- Insulating base for the six supply terminals of a three-phase motor, linked for 230 or 400 V; 1.44 A a phase.
- Datum: the board's underside and centre.
- Terminals: M4 x 20 hexagon screws, heads 7 mm across flats and 2.8 mm high, pointing up as studs. Nuts, tags, links and washers on them stack 13.1 mm above the board's top; the washers are 9 mm across.
- Links: holes 15 mm apart; each joins an upper stud to the one below it.
- Terminal box, earthed metal: two 8 mm posts with M4 threads, 55 mm apart on the centre line. Its floor lies 6 mm below the datum.
- Room: 64.6 mm between the box's sides. The threads of cable glands pass 14 mm above the centre line.
- The installer tightens the nuts from the front only.
- Warm, closed box; the nuts must stay tight for years.
- 10,000 a year.

The nuts clamp through this board, so it must not creep when warm, as a thermoplastic would. I compression mould it in BMC, a glass-filled thermoset that also insulates.

Six holes in two rows of three stand 15 mm apart, as the links ask. Between the 9 mm washers of neighbouring studs 6 mm of air remains.

The installer cannot reach the heads, so each sits in a hexagonal pocket, 7.4 mm across flats, that stops it turning. The pocket is 4.5 mm deep and the head 2.8 mm high. The live metal is thus sunk 1.7 mm and stands 7.7 mm from the box's floor.

At 8 mm thick, the board keeps 3.5 mm under clamping. The studs end 24.5 mm above the underside, and the stack of nuts and washers at 8 + 13.1 = 21.1 mm, so every nut has its full thread.

The outline is 64 x 26 mm. Its upper edge lies 13 mm from the centre line, 1 mm below the glands.

CAD program (build123d, mm):

```python
"""Terminal board."""

from math import radians
from build123d import *

DIE_DRAFT = 1.5
BOARD_W = 64
BOARD_H = 26
BOARD_T = 8
BOARD_SCREWS = 55
STUD_PITCH = 15
STUD_SEAT = 4.5


def turned(*outline):
    """A body of revolution from its (radius, height) corners."""
    with BuildPart() as body:
        with BuildSketch(Plane.XZ):
            Polygon(*outline, align=None)
        revolve(axis=Axis.Z)
    return body.part


def boss(d, height, draft=DIE_DRAFT):
    """A drafted round boss on z = 0, d across at its tip; a negative height hangs down."""
    return turned((0, 0), (d / 2 + abs(height) * radians(draft), 0), (d / 2, height), (0, height))


with BuildPart() as board:
    with BuildSketch():
        RectangleRounded(BOARD_W, BOARD_H, 5)
    extrude(amount=BOARD_T, taper=DIE_DRAFT)
    with BuildSketch():  # pockets keep the studs from turning
        with GridLocations(STUD_PITCH, STUD_PITCH, 3, 2):
            RegularPolygon(3.7, 6, major_radius=False)
    extrude(amount=STUD_SEAT, taper=DIE_DRAFT, mode=Mode.SUBTRACT)
    with Locations(*GridLocations(STUD_PITCH, STUD_PITCH, 3, 2), *GridLocations(BOARD_SCREWS, 0, 2, 1)):
        add(boss(4.3, BOARD_T, 1), mode=Mode.SUBTRACT)

result = board.part
```
